Eight bare fibres cross the inside of an optical plug, and loose ones could be nipped when its housing closes. Design the guide that gathers them. Datum: centre of the housing rib that holds it, on the cable axis; x rearward, z up; mm.
- Rib: 1.4 thick, with a notch 5.2 wide. The notch's floor is at z=-2 and its roof, in the other housing half, at z=2.2. The rib is cast and plated, so allow for draft.
- Fibres: two bands side by side, within |y|=1.45 at x=-2 and |y|=1.1 at x=2, between z=0.35 and z=-0.6.
- The fibres are already fixed at both ends, so they must go in sideways.
- Rooms on both sides of the rib: 8.7 wide.
- No load beyond the fibres' own spring; up to 85 °C; flame-retardant.
- 200,000 a year.

Flame-retardant PA6 is injection moulded as a small spool. Two flanges, 7.4 mm wide and 1.05 mm thick, straddle the rib with 0.15 mm of play a side for its draft and plating. The 4.9 mm neck drops into the notch, so the part needs no fastening.

The channel is open at the top, and the fibres are laid in from above without threading. The housing's other half then closes over it. The channel narrows from 3.4 mm in front to 2.6 mm behind and follows the two bands as they draw together. Its floor lies at z=-0.9, clear of the lowest fibre, so the fibres keep their own curve.

With the channel open upward and the flanges tapered by 3°, the part leaves a plain two-part mould.

The part in FreeCAD (millimetres):

```python
"""Fibre organizer."""

import math

import FreeCAD as App
import Part
from FreeCAD import Vector

DRAFT = 1
CORE_DRAFT = 3
PLAY = 0.1
EDGE = 0.3
RIB_T = 1.4
NOTCH_W = 5
NOTCH_H = 4
FLANGE_T, FLANGE_W, FUNNEL, FUNNEL_FLOOR = 1.05, 7.4, [(-2, 1.7), (2, 1.3)], 1.1
RIB_PLAY = 0.15


def plan(corners, z):
    """The points of a face that is symmetric about the x axis, from its corners on one side."""
    return [Vector(x, -y, z) for x, y in corners] + [Vector(x, y, z) for x, y in corners[::-1]]


def outline(points, inset):
    """The wire through square corners, rounded by EDGE and then moved inwards by inset."""
    arcs = []
    for i, point in enumerate(points):
        u = (point - points[i - 1]).normalize()
        v = (points(i + 1) if callable(points) else points[(i + 1) % len(points)]) - point
        v.normalize()
        center = point + (v - u) * EDGE
        # outer corners get tighter, inner corners get wider
        r = EDGE - inset * u.cross(v).z
        arcs.append((center - v * r, center + (u - v) * (r / math.sqrt(2)), center + u * r))
    edges = []
    for i, (start, middle, end) in enumerate(arcs):
        edges.append(Part.Arc(start, middle, end).toShape())
        edges.append(Part.LineSegment(end, arcs[(i + 1) % len(arcs)][0]).toShape())
    return Part.Wire(edges)


def spool():
    """The body of the organizer: two flanges that straddle a rib."""
    a, b, front, neck = RIB_T / 2 + RIB_PLAY, RIB_T / 2 + RIB_PLAY + FLANGE_T, FLANGE_W / 2, NOTCH_W / 2 - PLAY / 2
    corners = [(-b, front), (-a, front), (-a, neck), (a, neck), (a, front), (b, front)]
    inset = NOTCH_H / 2 * math.tan(math.radians(CORE_DRAFT))
    middle = outline(plan(corners, 0), 0)
    end = outline(plan(corners, NOTCH_H / 2), inset)
    half = Part.makeLoft([middle, end], True, True)
    return half.fuse(half.mirror(Vector(0, 0, 0), Vector(0, 0, 1)))


# the funnel is open at both ends, so only its sides and floor touch the body
(x1, y1), (x2, y2) = FUNNEL
depth = NOTCH_H - FUNNEL_FLOOR
narrowing = depth * math.tan(math.radians(DRAFT)) * math.hypot(1, (y2 - y1) / (x2 - x1))
top = plan(FUNNEL, NOTCH_H / 2)
floor = plan([(x, y - narrowing) for x, y in FUNNEL], NOTCH_H / 2 - depth)
funnel = Part.makeLoft([Part.makePolygon(p + p[:1]) for p in (floor, top)], True, True)

result = spool().cut(funnel)
Part.show(result)
```
